Where an M16 bolt passes right through a hollow steel post, 100 mm square with 5 mm walls, something inside must take the clamping force, or the walls are drawn together. The bolt is tightened to 40 kN and lies on the post's centreline; the next bolt crosses at right angles with its axis 40 mm higher or lower, and has the same need. The frame stands outdoors and is dipped in zinc after welding, and 5,400 are used a year.

A plain tube, 100 mm long, ends flush with both faces of the post, so the bolt clamps solid metal from side to side. The 18 mm bore is the normal clearance for M16.

The outside is 25 mm. That leaves 236 mm² of steel, and 40,000 / 236 = 169 MPa stays below the 235 MPa yield of S235. It also leaves 15 mm between crossing sleeves, where 40 mm would make them touch.

At this number it has to be a cut-off piece: sawn from tube and tumbled to take off the burrs. It is welded into holes drilled through both walls, and the beads are ground flush with the post's faces, or the nut and the bolted part would sit on them and not on the sleeve. Then it is galvanised with the post.

The model, in build123d:

```python
"""Post sleeve."""

from build123d import *

X, Y, Z = Vector(1, 0, 0), Vector(0, 1, 0), Vector(0, 0, 1)
CLEARANCE = {4: 4.5, 5: 5.5, 6: 6.6, 8: 9, 10: 11, 12: 13.5, 16: 18, 20: 22}
POST = 100
POST_SLEEVE_D = 25  # keeps a bolt from crushing the post


def outline(points, plane=Plane.XY):
    """A closed outline; a third number rounds that corner, or, if negative, chamfers it."""
    with BuildSketch(plane) as sketch:
        Polygon(*[point[:2] for point in points], align=None)
        for u, v, size in [point for point in points if len(point) == 3]:
            (fillet if size > 0 else chamfer)(sketch.vertices().sort_by_distance((u, v, 0))[0], abs(size))
    return sketch.sketch


def turn(profile, way=Z, at=(0, 0, 0), mode=Mode.ADD):
    """Revolves a profile of (radius, length) about the line from at along way."""
    across = Y if abs(way.X) > 0.9 else X
    revolve(outline(profile, Plane(at, x_dir=across, z_dir=across.cross(way))), Axis(at, way), mode=mode)


def band(r0, r1, start, end):
    return [(r0, start), (r1, start), (r1, end), (r0, end)]


bore = CLEARANCE[16]
outside = POST_SLEEVE_D
length = POST
way = Z

with BuildPart() as part:
    turn(band(bore / 2, outside / 2, 0, length), way)

result = part.part
```
